Below the door of a laboratory refrigerator we want a cover that hides the bottom hinge and lets air in to the compressor. It bears no load.

All positions are from the floor (z), the cabinet's middle (x) and its front face (y = 0, forwards negative).

- It should line up with the door front at y = -54 and with the cabinet's sides at x = ±297.
- 3.5 mm screws go into the cabinet at x = 0 and ±247, z = 80. The door gasket begins at z = 89.
- The hinge plate fills x = 184.5 to 295.5 back from y = -52.5, with its top at z = 69. The hinge can change sides.
- The door turns about x = 285, y = -32. Screw heads under it reach down to z = 75.2. A 10 mm stop head, at 22 mm radius, hangs to z = 70.4 and swings past x = 263.
- Behind are seven air openings of 45 x 25 mm.

It gets wiped with detergent and 70% ethanol. Plan for 3,000 a year.

The plate only covers and breathes, so 0.8 mm galvanised steel is enough. The outline and the 33 equal slots are laser-cut; the sheet is then folded and powder-coated.

Each slot is 6 x 42 mm with round ends, about 244 mm². Together they give 33 x 244 = 8,050 mm², slightly more than the 7,875 mm² of the openings behind, so the plate does not throttle the air.

The top lies at z = 73: about 3 mm above the hinge plate and 2 mm below the screw heads under the door. It stops at x = ±255, because the swinging stop head reaches 285 - 22 - 5 = 258 mm and hangs lower than the top. Both corners are open, so the hinge can change sides.

At the back a flange rises 13 mm to take the three screws in 4 mm holes. It ends at z = 86, 3 mm below the gasket. The ends fold back to 0.5 mm from the cabinet, and a 30 mm flange stiffens the lower edge.

CAD program (build123d, mm):

```python
"""Kick plate."""

from itertools import pairwise
from build123d import *

SIDE = 297
FOOT = 13
T = 0.8
LAP = 20
RELIEF = 2
KICK_TOP, KICK_HALF, KICK_SLOTS, KICK_PITCH = 73, 255, 33, 15
CLEAR = 4
FRONT = -54
RIGHT = (1, 0, 0)
FORE = (0, -1, 0)
UP = (0, 0, 1)


def at(x, y, z, out=UP):
    """A place whose z points out; on upright faces its y points up."""
    return Plane((x, y, z), x_dir=RIGHT if out[2] else Vector(UP).cross(Vector(out)), z_dir=out).location


KICK_SCREWS = [at(s * 247, -T, KICK_TOP + 7, FORE) for s in (-1, 0, 1)]


def run(plane, sketch, span, mode=Mode.ADD):
    """Extrudes a section between two coordinates of the axis that is square to its plane."""
    axis = Vector([abs(c) for c in plane.z_dir])
    extrude(Pos(axis * min(span)) * plane.location * sketch, abs(span[1] - span[0]), dir=axis, mode=mode)


def fold(plane, points, span, t=T):
    """Sheet bent with an inside radius of one thickness; the metal lies left of the line through the points."""
    line = [Vector(p) for p in points]
    lefts = [Vector(UP).cross(b - a).normalized() for a, b in pairwise(line)]
    other = [p + (m + n) * (t / (1 + m.dot(n))) for p, m, n in zip(line, lefts[:1] + lefts, lefts + lefts[-1:])]
    with BuildSketch() as section:
        Polygon(*line, *other[::-1], align=None)
        for p, q, (m, n) in zip(line[1:], other[1:], pairwise(lefts)):
            for corner, radius in zip((p, q), (2 * t, t) if m.cross(n).Z > 0 else (t, 2 * t)):
                fillet(section.vertices().sort_by_distance(corner)[0], radius)
    run(plane, section.sketch, span)


def holes(places, d, depth=8):
    with Locations(*places):
        Hole(d / 2, depth)


def windows(places, w, h, slot=False):
    """Rectangles, or slots with round ends, through a sheet."""
    with BuildSketch() as shape:
        SlotOverall(max(w, h), min(w, h), rotation=90 * (h > w)) if slot else Rectangle(w, h)
    with Locations(*places):
        add(Pos(Z=-5) * Solid.extrude(shape.face(), (0, 0, 10)), mode=Mode.SUBTRACT)


with BuildPart() as part:
    fold(Plane.XY, [(-SIDE, -0.5), (-SIDE, FRONT), (SIDE, FRONT), (SIDE, -0.5)], (FOOT + RELIEF, KICK_TOP - RELIEF))
    fold(Plane.YZ, [(FRONT, FOOT + LAP), (FRONT, FOOT), (FRONT + 30, FOOT)], (RELIEF - SIDE, SIDE - RELIEF))
    fold(Plane.YZ, [(-T, KICK_TOP + 13), (-T, KICK_TOP), (FRONT, KICK_TOP), (FRONT, FOOT + LAP)], (-KICK_HALF, KICK_HALF))
    slots = [at((i - KICK_SLOTS // 2) * KICK_PITCH, FRONT, (FOOT + KICK_TOP) / 2, FORE) for i in range(KICK_SLOTS)]
    windows(slots, 6, 42, slot=True)
    holes(KICK_SCREWS, CLEAR)

result = part.part
```
